- Design the window that closes the upper rear of a winding machine's guard. It keeps hands away from the moving head, lets people see in, and lets two copper wires enter.
- Frame: slotted aluminium profiles round a clear opening 880 mm wide and 397 mm high. The slots are 8.2 mm wide at the mouth and 12.25 mm deep on all four sides.
- The pane slides down the posts' slots before the top rail goes on. Soft foam tape takes up its play at the sides and top.
- Each wire passes a ceramic eyelet, put in from behind: shank 6 mm across and 6 mm long, flange 10 mm. Seen from the front, the eyelets lie 184 mm left and 96 mm right of the opening's middle, 240 mm above its lower edge.
- Loads: a hand pushing with 200 N in the middle; warming by 40 K.
- Indoor factory; 40 a year.

Polycarbonate sheet is clear and doesn't shatter when knocked. I saw it from 8 mm tinted stock to 901.5 × 420 mm.

It stands on the lower slot's floor and enters the other slots by 10.75 mm. That leaves 3 mm of play in width and 1.5 mm in height. Polycarbonate grows about 45 millionths per kelvin more than aluminium, so 40 K takes 901.5 × 0.000045 × 40 = 1.6 mm of the width's play and 0.8 mm of the height's.

Sheet of nominal 8 mm may come too thick for an 8.2 mm slot. The rim is therefore routed 0.6 mm thinner from behind, to 7.4 mm. The full thickness stops 1.25 mm short of the profiles.

Under 200 N the middle bows about 0.0165 × 200 × 397² / 114,000 = 4.6 mm. This draws the edges in by only a fraction of a millimetre, so they stay in their slots.

Two 6.1 mm holes take the eyelets' shanks.

The model, in FreeCAD:

```python
"""Upper rear pane. Origin: middle of the pane's lower edge, which stands 12.25 mm below the opening's. +Y points to the rear."""

import FreeCAD as App
import Part
from FreeCAD import Vector

WIDTH = 960
HEIGHT = 1600
BED_Z = 695
PROFILE = 40
SLOT_FLOOR = 12.25
ROOF_T = 3
EAVES_Z = HEIGHT - ROOF_T
RAIL_X = WIDTH - 2 * PROFILE
LOW_RAIL_Z, MID_RAIL_Z, TOP_RAIL_Z = BED_Z + PROFILE / 2, 1140, EAVES_Z - PROFILE / 2
REAR_PANE_T, PANE_PLAY, PANE_REBATE = 8, 3, (12, 0.6)  # room to grow; the rim is routed to a thickness that always enters the slot
PANE_IN = SLOT_FLOOR - PANE_PLAY / 2
REAR_PANE_W, REAR_PANE_H = RAIL_X + 2 * PANE_IN, [apart - PROFILE + SLOT_FLOOR + PANE_IN for apart in (MID_RAIL_Z - LOW_RAIL_Z, TOP_RAIL_Z - MID_RAIL_Z)]
TENSIONER_X = -211
DANCER_AT = (27, -120, 128)
WIRE_IN_Z = 1400
PITCH = 280
BACK = Vector(0, 1, 0)


def span(size, middle=0):
    return middle - size / 2, middle + size / 2


def block(x, y, z):
    """A box between two values on each axis."""
    return Part.makeBox(*(abs(b - a) for a, b in (x, y, z)), Vector(min(x), min(y), min(z)))


def bore(d, length, start, way):
    return Part.makeCylinder(d / 2, length, start, way)


def rear_pane(high):
    rim, deep = PANE_REBATE
    pane = block(span(REAR_PANE_W), (-REAR_PANE_T / 2, REAR_PANE_T / 2 - deep), (0, high))
    middle = block(span(REAR_PANE_W - 2 * rim), span(REAR_PANE_T), (rim + PANE_PLAY / 2, high - rim))
    return pane.fuse(middle).removeSplitter()


part = rear_pane(REAR_PANE_H[1])
up = WIRE_IN_Z - MID_RAIL_Z - PROFILE / 2 + SLOT_FLOOR
for k in range(2):
    start = Vector(TENSIONER_X + DANCER_AT[0] + k * PITCH, -REAR_PANE_T / 2, up)
    part = part.cut(bore(6.1, REAR_PANE_T, start, BACK))

result = part
Part.show(result)
```
